This ring joins a small satellite to its launcher. Heights count from the launcher's face.
- Launcher side: 36 screws 1/4-28 UNF on a 609.6 mm circle, coming from below and reaching 10 mm past the face.
- Satellite side: a flat deck at 60 mm height, 20 mm thick, with a central opening 576 mm across. Twelve M8 screws, 30 mm long, come down through it on the same circle.
- Two separation switches, M12 x 1 and 26 mm long, look at the launcher from that circle, between its screws. Their cables need 10 mm above them.
- Load: 350 kg with its centre 0.8 m up, at 10 g along the axis and 6 g sideways.
- One a year.

Both screw circles are the same, so the natural section is a channel: a wall with a flange at each end. I turn it to open inward, where switches and cables are protected.

The sideways load makes 350 x 59 x 0.8 = 16.5 kN m. With the axial load, the worst M8 screw sees about 12 kN. The flanges are 12 mm thick and take the full 10 mm that each screw reaches in: one and a quarter diameters of thread for an M8, and 1.6 for a 1/4 inch screw. The 8 mm wall carries about 70 N per mm. The screws stand 15 mm inside its middle, which bends it with 70 x 15 / 10.7 = 98 MPa on average. But the M8 screws are 160 mm apart, and the load gathers near them. If 80 mm of wall serve the worst one, it bends them with 12000 x 15 / (80 x 10.7) = 210 MPa and pulls them with 12000 / (80 x 8) = 19 MPa. That makes 229 MPa, against the 240 MPa yield of 6061-T6. But the 80 mm are a guess, half the way from screw to screw, and with 70 mm it would be 262 MPa. So the wall as drawn is too thin. It must become 10 mm, thickened inward: 80 mm of it then see 12000 x 14.2 / (80 x 16.7) + 12000 / (80 x 10) = 143 MPa, and if only 50 mm serve, 228 MPa. The switches still clear it by 3 mm. Between the flanges 36 mm stay free, and a switch with its cable takes 24 of them.

Turning a 648 mm ring from plate would waste most of it. A 6061 channel is rolled soft, butt-welded, and then solution treated and aged to T6. Rolling leaves the flanges wavy, so both are faced before they are tapped.

The model, in build123d:

```python
"""Base ring."""

import math
from collections import namedtuple
from itertools import groupby
from build123d import *

LAUNCH_RING_R, LAUNCH_RING_H, LAUNCH_FLANGE, LAUNCH_WALL = 324, 60, (32, 12), 8
LAUNCH_BOLT_R = 304.8
LAUNCH_BOLT_COUNT = 36
LAUNCH_THREAD = 6.35
SEPARATION = (12, 26)
SEPARATION_ANGLES = (150, 330)


def sin(a):
    return math.sin(math.radians(a))


def cos(a):
    return math.cos(math.radians(a))


def polar(r, a):
    return (r * cos(a), r * sin(a))


def circle_of(r, count, start=0):
    return [polar(r, start + k * 360 / count) for k in range(count)]


def turned(profile):
    """A half section (r, z) revolved about Z."""
    with BuildPart() as part:
        with BuildSketch(Plane.XZ):
            Polygon(*profile, align=None)
        revolve(axis=Axis.Z)
    return part.part


Bore = namedtuple("Bore", "at along d depth kind")
UP, DOWN = (0, 0, 1), (0, 0, -1)


def bores(points, z, along, d, depth, kind="drill"):
    """Holes along Z; kind is drill, well (wider, over another hole), tap or fine (d is the thread), ream or sink (d is the countersunk screw)."""
    return [Bore((x, y, z), along, d, depth, kind) for x, y in points]


def drill(holes):
    """Cuts the holes from the part that is being built."""
    for (d, depth, kind), same in groupby(holes, key=lambda hole: hole[2:]):
        r, head = (CLEAR[d] / 2, 1.12 * d + 0.1) if kind == "sink" else (d / 2, d / 2)
        cutter = turned([(0, 0), (head, 0), *([(r, head - r)] if kind == "sink" else []), (r, depth), (0, depth)])
        with Locations(*[Plane(hole.at, z_dir=hole.along) for hole in same]):
            add(cutter, mode=Mode.SUBTRACT)


CLEAR = {3: 3.4, 4: 4.5, 5: 5.5, 6: 6.6, 6.35: 7.1, 8: 9, 10: 11, 12: 13.5, 16: 17.5}
LAUNCH_BOLTS = circle_of(LAUNCH_BOLT_R, LAUNCH_BOLT_COUNT, 5)
FLANGE_W, FLANGE_T = LAUNCH_FLANGE
RING_SECTION = [(0, 0), (0, LAUNCH_RING_H), (-FLANGE_W, LAUNCH_RING_H), (-FLANGE_W, LAUNCH_RING_H - FLANGE_T), (-LAUNCH_WALL, LAUNCH_RING_H - FLANGE_T),
                (-LAUNCH_WALL, FLANGE_T), (-FLANGE_W, FLANGE_T), (-FLANGE_W, 0)]
RING_BOLTS = circle_of(LAUNCH_BOLT_R, 12, 15)
SEPARATION_AT = [polar(LAUNCH_BOLT_R, a) for a in SEPARATION_ANGLES]
BASE_RING_HOLES = [*bores(LAUNCH_BOLTS, 0, UP, LAUNCH_THREAD, FLANGE_T, "tap"), *bores(RING_BOLTS, LAUNCH_RING_H, DOWN, 8, FLANGE_T, "tap"), *bores(SEPARATION_AT, 0, UP, SEPARATION[0], FLANGE_T, "fine")]

with BuildPart() as ring:
    add(turned([(LAUNCH_RING_R + r, z) for r, z in RING_SECTION]))
    drill(BASE_RING_HOLES)

result = ring.part
```
